Two of these lead a drone's 58 V bus, 336 A at the peak, from its main switch into the copper of a power board, which makes 120 a year. Each sits in a plated 16.2 mm hole in the 2 mm board, above a flat pillar 16 mm across whose top lies 0.5 mm below the board's underside; an M8 screw comes down through an 18 mm conical washer into the pillar and keeps 10 kN on the joint. The hub is closed but shakes, the laminate would creep under that force and must carry none of it, and the two axes are 36 mm apart with at least 10 mm of air wanted between the poles.

The clamping force has to run from washer to pillar through metal alone. So the terminal is a brass bush whose 16 mm barrel passes right through the board and stands 0.5 mm proud below, where it meets the pillar. Its end face has about 131 mm²: 10 kN gives 76 MPa, and 336 A gives 2.6 A/mm².

A flange 24 mm across and 3 mm thick lies on the board's upper face. It stops the bush at the right depth, offers 246 mm² for solder beyond the hole, and seats the whole washer. Between the two flanges 12 mm of air remain.

The barrel is 0.2 mm smaller than the hole, a gap that solder fills, and its foot has a small chamfer to find the way in. The bore is 8.4 mm for the M8 screw. C360 turns cleanly from bar and conducts well enough, and a tin coat helps it take solder.

The model, in CadQuery:

```python
"""Bus terminal. Its flange lies on the board at z = 0, and its foot on the main switch's pillar."""

import cadquery as cq

CLEAR = {3: 3.4, 4: 4.5, 5: 5.5, 6: 6.6, 8: 8.4}
POWER_BOARD_T = 2
BUS_PILLAR = 16
BUS_SCREW = 8
TERMINAL_FLANGE = (24, 3)
TERMINAL_PROUD = 0.5


def spun(profile):
    """Revolves (radius, z) points about Z."""
    return cq.Workplane("XZ").polyline(profile).close().revolve(360, (0, 0, 0), (0, 1, 0))


def terminal_profile():
    bore, barrel, flange, top, foot = CLEAR[BUS_SCREW] / 2, BUS_PILLAR / 2, TERMINAL_FLANGE[0] / 2, TERMINAL_FLANGE[1], -POWER_BOARD_T - TERMINAL_PROUD
    return [(bore, foot), (barrel - 0.3, foot), (barrel, foot + 0.3), (barrel, 0), (flange, 0), (flange, top), (bore, top)]


result = spun(terminal_profile())
```
